Base of a demolition machine's turning arm. Origin on the slew axis, x right, y forward.

- Below: slewing ring, 510 mm outside, 440 bore, sixteen M12 threads on 480; it must be centred. Its lower screws, on a 402 circle, and cowl screws at radius 293 must stay reachable from above.
- Rotary-union spindle, 76 mm with flats at x ±30, turns with the plate.
- Slew motor at (142.6, 20): pilot 101.6, two M12 at y ±73 from there. Its pinion runs in the ring's inner teeth, 144 mm from the slew axis.
- Valve: M10 at x -285 and -135, y ±135. Grease pump: M8 at (207, -197) and (257, -113). Switch M18 x 1 at (-104, 60).
- Two 15 mm arm lugs welded on top, inner faces at x ±62, feet y ±215.
- Load: 6.8 kN m tilting, 3.2 kN m slewing.
- Room: radius 385, 290 to the rear.
- 150 a year.

Everything on the turret meets in this plate, so it is one piece of 20 mm S355: weldable for the lugs, and thick enough to tap for valve, pump, motor and switch. Only the switch takes a nut, which locks it at its gap. The laser cuts the outline, a 700 mm disc cut flat at y -275, and the openings.

The ring and the slew motor need more accuracy. Once the lugs are welded on, a recess 1 mm deep is milled in the underside, 510.4 mm across, which centres the ring on its outside and gives it a flat seat. The laser leaves the motor's pilot hole undersize, and it is bored to 101.6 mm in the same setting, so that the pinion meshes rightly with the ring. The bolts have an easy life: 6.8 kN m of tilting puts 4 x 6,800 / (16 x 0.48) = 3.5 kN on the worst one.

The spindle's hole copies its flats with 0.5 mm a side and so turns it without a separate driver. For service there is one 24 mm hole over the 402 circle; turning the plate brings each lower screw under it. Two curved windows at radius 300 do the same for the cowl screws.

CAD program (FreeCAD, mm):

```python
"""Turret plate."""

import math
import FreeCAD as App
import Part
from FreeCAD import Vector


def polar(r, angle, origin=Vector(0, 0, 0)):
    return origin + Vector(r * math.cos(math.radians(angle)), r * math.sin(math.radians(angle)), 0)


CLEAR = {3: 3.4, 4: 4.5, 5: 5.5, 6: 6.6, 8: 9, 10: 11, 12: 13.5, 16: 17}
SEAT_DEPTH = 1  # the slew ring's pilot recesses
CABLE_ARM_D = 30
RING_OUT = 510
RING_RACE = 440
RING_PCD_IN = 402
RING_PCD_OUT = 480
RING_BOLTS = 16
RING_HATCH = 45  # in the turret plate: the inner ring's screws and its teeth are reached through it as the turret turns
PLATE_SEAT = (RING_OUT + 0.4, RING_RACE - 20)
MODULE = 4
RING_TEETH = 90
PINION_TEETH = 18
PINION_BEARING = 8  # degrees from the x axis toward the front
PINION_AT = polar(MODULE * (RING_TEETH - PINION_TEETH) / 2, PINION_BEARING)
PLATE_T = 20
PLATE_D = 700
PLATE_REAR = -275
PLATE_WINDOW_R, PLATE_WINDOW_W, PLATE_WINDOWS = 300, 64, [(19, 41), (139, 143)]  # the cowls' screws are reached through them
SLEW_PILOT = 101.6
SLEW_BOLTS = [(0, -73), (0, 73)]
SPINDLE_D = 76
SPINDLE_FLATS = 60
ARM_VALVE_BOLTS = [(x, y) for x in (-285, -135) for y in (-135, 135)]
PASTE_PUMP_AT = (215, -145)
PASTE_PUMP_BOLTS = [(PASTE_PUMP_AT[0] + x, PASTE_PUMP_AT[1] + y) for x, y in ((-8, -52), (42, 32))]
SWITCH_D = 18
SLEW_SWITCH_R = 120
SLEW_SWITCH_BEARING = 150


def circle_of(d, count, first=0):
    return [polar(d / 2, first + 360 * k / count) for k in range(count)]


def arc_slot(r, first, last, width):
    """A slot with round ends along an arc about the origin."""
    middle, (a, b) = (first + last) / 2, [polar(r, angle) for angle in (first, last)]
    outer, inner = [[polar(radius, angle) for angle in (first, middle, last)] for radius in (r + width / 2, r - width / 2)]
    arcs = [Part.Arc(*outer), Part.Arc(outer[2], polar(width / 2, last + 90, b), inner[2]),
            Part.Arc(*inner[::-1]), Part.Arc(inner[0], polar(width / 2, first - 90, a), outer[0])]
    return Part.Face(Part.Wire([arc.toShape() for arc in arcs]))


def holes(points, d, depth):
    return [Part.makeCylinder(d / 2, depth, Vector(*p)) for p in points]


SLEW_SWITCH = polar(SLEW_SWITCH_R, SLEW_SWITCH_BEARING)


def spindle(more=0):
    flats = SPINDLE_FLATS + more
    return Part.makeCylinder((SPINDLE_D + more) / 2, PLATE_T).common(
        Part.makeBox(flats, 120, PLATE_T, Vector(-flats / 2, -60, 0)))


def make_turret_blank():
    half = PLATE_D / 2 + 1
    block = Part.makeBox(2 * half, PLATE_D - PLATE_REAR, PLATE_T, Vector(-half, PLATE_REAR, 0))
    rear_corners = [e for e in block.Edges
                    if e.BoundBox.ZLength > PLATE_T / 2 and e.CenterOfMass.y < PLATE_REAR + 1]
    block = block.makeFillet(230, rear_corners)
    # the round's seam lies at the rear, where it is cut away
    round_plate = Part.makeCylinder(PLATE_D / 2, PLATE_T).rotated(Vector(0, 0, 0), Vector(0, 0, 1), -90)
    plate = round_plate.common(block)

    cuts = [spindle(1)]  # its flats turn the rotary union's spindle
    cuts += holes([PINION_AT], SLEW_PILOT, PLATE_T)
    cuts += holes(circle_of(RING_PCD_OUT, RING_BOLTS), CLEAR[12], PLATE_T)
    cuts += holes([polar(RING_PCD_IN / 2, RING_HATCH)], CABLE_ARM_D - 6, PLATE_T)
    cuts += holes([PINION_AT + Vector(*p) for p in SLEW_BOLTS], 12, PLATE_T)
    cuts += holes(ARM_VALVE_BOLTS, 10, PLATE_T)
    cuts += holes(PASTE_PUMP_BOLTS, 8, PLATE_T)
    cuts += holes([SLEW_SWITCH], SWITCH_D, PLATE_T)
    cuts += [arc_slot(PLATE_WINDOW_R, *angles, PLATE_WINDOW_W).extrude(Vector(0, 0, PLATE_T)) for angles in PLATE_WINDOWS]
    return plate.cut(cuts)


def make_turret_plate():
    seat = Part.makeCylinder(PLATE_SEAT[0] / 2, SEAT_DEPTH).cut(Part.makeCylinder(PLATE_SEAT[1] / 2, SEAT_DEPTH))
    return make_turret_blank().cut(seat).removeSplitter()


result = make_turret_plate()
Part.show(result)
```
